- Two of these parts, one each side, join the upper segment of a prosthetic finger to its hinge. The hand has eight such hinges: 160 parts a year.
- Datum: the hinge axis, with distances along it from the finger's middle.
- A bronze bush, 5.02 mm outside and 7.4 mm long, ties the two together and must end flush with them.
- The return spring fills the middle out to 2.63 mm; the lower segment's lugs begin at 3.9 mm.
- Both segments clear a radius of 6.3 mm round the axis.
- The upper segment is printed nylon, solid from there to 20 mm above the axis. The spring's leg sits in it in a 1.3 mm hole, 2.8 mm behind the axis at the nearest.
- Worst load: 430 N pulling a pair out of the segment.

Between spring and lug there is 1.27 mm. A 1 mm plate fits, with its outer face at 3.7 mm and 0.2 mm of running room. A nylon wall that thin would not hold the bush, so it is 304 stainless sheet, laser-cut. Flat plates of one outline serve both sides.

The round end has a radius of 5.7 mm, 0.6 mm inside the clearance. Its hole is cut small, then reamed to 5 mm for the press fit. Each plate takes 215 N, which is 215 / 6.4 ≈ 34 MPa beside the hole.

A tang 4.7 mm wide runs up into the segment, to 18.5 mm above the axis, and is bonded there. It lies mostly in front of the axis, from −3.5 to +1.2 mm, which keeps it clear of the spring's leg. An eye of 2.3 mm, 13 mm up, takes a 2 mm dowel where the pull is greatest. Elsewhere it fills with epoxy and keys the bond. At the eye the tension is 215 / 2.4 ≈ 90 MPa. The pull acts at the axis, 1.15 mm behind the tang's middle, so it bends the tang too. With a section modulus of 3.25 mm³ at the eye, that adds at most 215 × 1.15 / 3.25 ≈ 76 MPa. The sum, 166 MPa, stays below the 205 MPa or so at which 304 yields.

The part in CadQuery (millimetres):

```python
"""Hinge cheek. Z is the hinge axis, counted from the plate's own face, not from the finger's middle.
The tang runs up toward +Y; the finger's front is toward -X."""

import cadquery as cq

CHEEK_T = 1
CHEEK_R = 5.7
TANG_FRONT = -3.5
TANG_BACK = 1.2
TANG_L = 18.5
TANG_EYE = 2.3
EYE_AT = ((TANG_FRONT + TANG_BACK) / 2, 13)
BUSH_D = 5

tang = (
    cq.Workplane("XY")
    .moveTo((TANG_FRONT + TANG_BACK) / 2, TANG_L / 2)
    .rect(TANG_BACK - TANG_FRONT, TANG_L)
    .extrude(CHEEK_T)
    .edges("|Z and >Y")
    .fillet(1.5)
)

cheek = (
    cq.Workplane("XY")
    .circle(CHEEK_R)
    .extrude(CHEEK_T)
    .union(tang)
    .pushPoints([(0, 0)])
    .circle(BUSH_D / 2)
    .cutBlind(CHEEK_T)
    .pushPoints([EYE_AT])
    .circle(TANG_EYE / 2)
    .cutBlind(CHEEK_T)  # for the dowel at a knuckle; at a middle joint it keys the epoxy
)

result = cheek
```
